This post guides a wafer cassette into a tilting vacuum cradle and carries its right foot. Datum: x from the mid-plane, y forward from the tilt axis, z up from the tray.

- Cassette: 3 kg, 136.5 mm over its feet, lowered toward -y; the feet land at y 48. Wafers of 200 mm, centred at x 0, y 158, need 3 clear.
- Rail beneath: x 106.3 to 115.2, 8.5 high, tapped M4 at x 111, y 57.5 and 75.
- Dowel: 4 mm, 6.5 high, at x 95, y 66.5.
- Bracket: at x 115.5, y 85 to 122; M5 at y 100, z 27.5, 108.5, 189.5.
- Hood: behind y 37; M4 at x 76, z 184.5 and 200.5; brings 3 N m about x when upright; tilted out, 21 N toward -y, which makes 4.5 N m about x at the post's foot.
- Sensing pin: along y at x 64.5, z 16.5; head 6.8, stem 4; spring seat at y 20, cap face at y 7.

Vacuum, 15 to 60 °C; 150 a year.

One piece has to centre, carry and locate, so I mill it from a block of 6061-T6, lying down. Nickel plating takes the cassette's rubbing.

A 45° slope runs from x 69 to about x 120 and slides the foot inward. At x 69 the foot has 0.75 of play. The slope passes 103.6 from the wafers' centre, so they have 3.6 clear. The ledge at y 48 takes the foot.

The post is 209 high and 94.5 deep in y, the direction in which the hood bends it, with up to 4.5 N m at the foot when tilted out. A 5.5 tab reaches over the rail, so two M4 screws clamp both. A 4.1 hole, 8 deep, finds the dowel. A lip lies in front of the bracket's edge.

A low heel reaches back to y 7. It holds the pin's 7 mm bore, which narrows to 4.2 at y 20, so the spring has a floor and the stem a guide.

The part in FreeCAD (millimetres):

```python
"""Right post. Its 45 degree slope centres the cassette, and its ledge takes the cassette's foot. z = 0 on the tray."""

import math

import FreeCAD as App
import Part
from FreeCAD import Vector

JACK_D = 6.35
CLAMP_D = 9.525
PITCH = {3: 0.5, 4: 0.7, 5: 0.8, 6: 1.0, JACK_D: 0.907, CLAMP_D: 1.588}
CLEAR = {3: 3.4, 4: 4.5, 5: 5.5, 6: 6.6, CLAMP_D: 10.3}
EDGE = 0.5
DOWEL_D = 4
CRADLE_TOP = 133
TRAY_T = 1.5
TRAY_TOP = CRADLE_TOP + TRAY_T
RAIL_X = (106.3, 128.5)
RAIL_H = 8.5
RAIL_PLAY = 0.3
HEADROOM = 3.5
POST_TOP, POST_REAR, POST_FRONT = 340 + HEADROOM, 37, 131.5
POST_X, POST_FLANK_X, POST_LIP_X, POST_CREST_X = (69, 87), 111, 124.5, 120  # 200 mm cassette, 136.5 over its feet
POST_FLANK_Y, POST_COVE_R, POST_LIP_R, POST_CREST_R = (84, 92), 12, 1.5, 4
LEDGE_X, LEDGE_Y = 58, 48
HEEL_REAR, HEEL_TOP = 7, 159.5
TAB_T, TAB_SCREWS = 5.5, [(111, y) for y in (57.5, 75)]
TAB_FILLET = 5  # left by the ball mill
POST_DOWEL, POST_DOWEL_DEPTH = (95, 66.5), 8
BRACKET_X, BRACKET_Y = (115.5, 121.5), (85, 122)
BRACKET_SCREW_Y, BRACKET_SCREW_Z = 100, (162, 243, 324)
SENSE_X = 64.5
SENSE_Z = 151
SENSE_BORE = 7
SENSE_FLOOR_Y = 20
SENSE_STEM_D = 4
SENSE_GUIDE_D = SENSE_STEM_D + 0.2
HOOD_SCREWS = [(x, z) for x in (-76, 76) for z in (319, 335)]
POST_H, POST_KNEE_Y = POST_TOP - TRAY_TOP, POST_FRONT - (POST_CREST_X - POST_X[0])
X, Y, Z = Vector(1, 0, 0), Vector(0, 1, 0), Vector(0, 0, 1)


def outline(*corners):
    """A closed outline; a third number rounds its corner."""
    points = [Vector(c[0], c[1], 0) for c in corners]
    arcs, ends = [], []
    for i, corner in enumerate(corners):
        p = points[i]
        if len(corner) < 3:
            arcs.append(None)
            ends.append((p, p))
            continue
        radius = corner[2]
        a = (points[i - 1] - p).normalize()
        b = (points[(i + 1) % len(points)] - p).normalize()
        half = a.getAngle(b) / 2
        start, end = p + a * (radius / math.tan(half)), p + b * (radius / math.tan(half))
        middle = p + (a + b).normalize() * (radius / math.sin(half) - radius)
        arcs.append(Part.Arc(start, middle, end).toShape())
        ends.append((start, end))
    edges = []
    for i, arc in enumerate(arcs):
        if arc:
            edges.append(arc)
        edges.append(Part.LineSegment(ends[i][1], ends[(i + 1) % len(ends)][0]).toShape())
    return Part.Face(Part.Wire(edges))


def block(u, v, height):
    """A block from u[0] to u[1] and from v[0] to v[1], standing on z = 0."""
    return Part.makeBox(u[1] - u[0], v[1] - v[0], height, Vector(u[0], v[0], 0))


def bore(d, depth, at, way):
    """A bore that starts at a point and runs that way."""
    return Part.makeCylinder(d / 2, depth, at, way)


def tap_blind(size, depth, at, way):
    return [bore(size, depth, at, way), bore(size - PITCH[size], depth + 3 * PITCH[size], at, way)]


tab_top = RAIL_H + TAB_T
post = outline(
    (LEDGE_X, POST_REAR), (POST_X[1], POST_REAR), (POST_X[1], POST_FLANK_Y[0], POST_COVE_R), (POST_FLANK_X, POST_FLANK_Y[1], POST_CREST_R),
    (BRACKET_X[0], POST_FLANK_Y[1]), (BRACKET_X[0], BRACKET_Y[1]), (POST_LIP_X, BRACKET_Y[1], POST_LIP_R), (POST_LIP_X, POST_FRONT, POST_LIP_R),
    (POST_CREST_X, POST_FRONT, POST_CREST_R), (POST_X[0], POST_KNEE_Y), (POST_X[0], LEDGE_Y), (LEDGE_X, LEDGE_Y)).extrude(Z * POST_H)
post = post.makeChamfer(EDGE, [e for e in post.Edges if all(abs(v.Z - POST_H) < 0.01 for v in e.Vertexes)])
post = post.fuse(block((LEDGE_X, POST_X[1]), (HEEL_REAR, POST_REAR), HEEL_TOP - TRAY_TOP)).removeSplitter()

# tab over the rail's tail
post = post.fuse(block((POST_X[1], BRACKET_X[0]), (POST_REAR, POST_FLANK_Y[1]), tab_top)).removeSplitter()
rim = [e for e in post.Edges if all(abs(v.Z - tab_top) < 0.1 for v in e.Vertexes)]
post = post.makeFillet(TAB_FILLET, [e for e in rim if e.CenterOfMass.y > POST_REAR + 1 and e.CenterOfMass.x < BRACKET_X[0] - 1])
post = post.cut(block((RAIL_X[0] - RAIL_PLAY, POST_LIP_X), (POST_REAR, POST_FRONT), RAIL_H))

holes = [bore(CLEAR[4], tab_top + 1, Vector(x, y, 0), Z) for x, y in TAB_SCREWS]
holes.append(bore(DOWEL_D + 0.1, POST_DOWEL_DEPTH, Vector(*POST_DOWEL, 0), Z))
for z in BRACKET_SCREW_Z:
    holes += tap_blind(5, 12, Vector(BRACKET_X[0], BRACKET_SCREW_Y, z - TRAY_TOP), -X)
for x, z in HOOD_SCREWS:
    if x > 0:
        holes += tap_blind(4, 10, Vector(x, POST_REAR, z - TRAY_TOP), Y)
# sensing pin's bore
sense = Vector(SENSE_X, LEDGE_Y, SENSE_Z - TRAY_TOP)
holes.append(bore(SENSE_BORE, LEDGE_Y - SENSE_FLOOR_Y, sense, -Y))
holes.append(bore(SENSE_GUIDE_D, LEDGE_Y - HEEL_REAR, sense, -Y))
for hole in holes:
    post = post.cut(hole)

result = post
Part.show(result)
```
